A wheeled machine has a steel deck 600 wide and 20 thick, carried by rows of feet 975 apart. Along its centre line we need one piece that stiffens the deck and also guards the cables and air hoses that run from a cabinet to a conveyor. The cabinet's front wall has an opening 84 wide and 62 high above the deck; just behind it the cabinet's foot plate covers the lowest 20. Measured from that wall, leads of up to 8 mm for an air unit leave upward at 163, and the rest go on to conveyor legs at 1,113. Sensors on the deck leave 180 mm of width. We build 100 machines a year, for indoor use with rough handling.

One closed section can do both jobs, so I use S235 box tube, 80 × 60 × 4, sawn to 1,010 and welded to the deck. It starts 3 mm in front of the cabinet wall, and its 60 mm height matches the opening. The deck alone has a second moment of 0.40 × 10⁶ mm⁴; with the tube on top it has 2.46 × 10⁶, six times as much. A folded cover would guard the leads but add little stiffness.

Inside there is room of 72 × 52 for the leads. The only other feature is a Ø25 port in the upper wall, 160 from the cabinet end, which takes a grommet. The conveyor's leads leave at the open front end, short of the legs, so they can bend upward there. Each sawn end takes a plastic insert, so that no lead rubs on its edge; this narrows the way through to 64 × 44. At the cabinet the leads also have to clear the foot plate, which leaves 64 × 32. The eight leads that pass there are 38 wide side by side, so they fit.

The model, in build123d:

```python
"""Spine. The tube runs along z from its cabinet end at z = 0, centred on the z axis, and y is up.
SPINE_X and SPINE_PORT_X count from a point 177 behind the outer face of the cabinet's front wall."""

from build123d import *

SPINE_X, SPINE_W, SPINE_H, SPINE_WALL = (180, 1190), 80, 60, 4
SPINE_PORT_X, SPINE_PORT_D = 340, 25      # the spine is the cable duct to air unit and conveyor
CUT = Mode.SUBTRACT
SIDE = Plane.XZ


def boss(diameter, z0, z1, points=((0, 0),), on=Plane.XY, mode=Mode.ADD):
    with Locations(*[on.location * Pos(u, v, (z0 + z1) / 2) for u, v in points]):
        Cylinder(diameter / 2, abs(z1 - z0), mode=mode)


def hole(diameter, z0, z1, points=((0, 0),), on=Plane.XY):
    boss(diameter, z0, z1, points, on, CUT)


def box_tube(width, height, wall, length):
    with BuildPart() as tube:
        with BuildSketch():
            RectangleRounded(width, height, 2 * wall)
            RectangleRounded(width - 2 * wall, height - 2 * wall, wall, mode=CUT)
        extrude(amount=length)
    return tube.part


with BuildPart() as spine:
    add(box_tube(SPINE_W, SPINE_H, SPINE_WALL, SPINE_X[1] - SPINE_X[0]))
    hole(SPINE_PORT_D, -SPINE_H / 2, 0, [(0, SPINE_PORT_X - SPINE_X[0])], SIDE)

result = spine.part
```
